- This upright carries the undriven side of a small robot arm's shoulder. The opposite upright holds the servo's horn.
- All heights are from the shoulder axis.
- It stands on a turntable 39 mm below the axis.
- A foot plate, 20 mm wide and 3 mm thick, lies on the turntable and runs out under the upright, centred on the axis.
- A cross plate, 3 mm thick, reaches it with one upright tab, 6 mm high, centred 28.5 mm below the axis.
- A steel pin, 3 mm in diameter, is pressed into the boom, turns with it and enters this upright by 2.3 mm on the axis. The boom swings through 180 degrees, 0.7 mm from its inner face.
- Load on the pin: 1 N at most, the weight of boom, head and payload.
- It must come off by hand, since that is how the boom is taken out.
- 1,000 a year, for dry indoor use.

With 1 N on the pin, the pressure is 1 / (3 x 2.3) = 0.14 MPa, so bare wood will do as the bearing. The cheek is 3 mm MDF, laser-cut, with a 3.3 mm hole that lets the pin turn freely.

Its foot is 30 mm wide, which leaves a leg of about 5 mm on the turntable at each side of the foot plate. The notch between them is 19.9 mm wide and 3 high, and the slot for the cross plate's tab is 5.9 x 2.9. Both are 0.1 under size, so the cheek holds by friction and still pulls off without a tool.

The sides run straight for 18 mm, then taper to a 10 mm radius round the axis. That leaves 8.3 mm of wood about the hole.

The part in CadQuery (millimetres):

```python
"""Idle cheek."""

from math import acos, atan2, cos, hypot, sin
import cadquery as cq

SHEET = 3
PINCH = 0.1  # a slot is so much smaller than its tab, for a press fit; SHEET is measured for each batch
SLOT = SHEET - PINCH
PIVOT_HOLE = 3.3  # runs on a pivot pin
FOOT_W = 20
CROSS_H, CROSS_TAB = 15, 6
CHEEK_W, CHEEK_STRAIGHT, CHEEK_H = 30, 18, 39
EAR_R = 10  # round the pivots of cheeks and head


def cheek_outline():
    """A cheek about the shoulder axis, with the notch for the foot plate and the slot for the cross plate."""
    knee = (CHEEK_W / 2, CHEEK_STRAIGHT - CHEEK_H)
    angle = acos(EAR_R / hypot(*knee)) + atan2(knee[1], knee[0])
    touch = (EAR_R * cos(angle), EAR_R * sin(angle))
    notch = (FOOT_W - PINCH) / 2
    right = [
        (notch, SHEET - CHEEK_H),
        (notch, -CHEEK_H),
        (CHEEK_W / 2, -CHEEK_H),
        knee,
        touch,
    ]
    left = [(-x, y) for x, y in reversed(right)]
    return (
        cq.Workplane("XY")
        .polyline(left + right)
        .threePointArc((0, EAR_R), left[0])
        .close()
        .moveTo(0, SHEET + CROSS_H / 2 - CHEEK_H)
        .rect(SLOT, CROSS_TAB - PINCH)
    )


cheek = (
    cheek_outline()
    .extrude(SHEET)
    .faces(">Z")
    .workplane(origin=(0, 0, 0))
    .hole(PIVOT_HOLE)
)

result = cheek
```
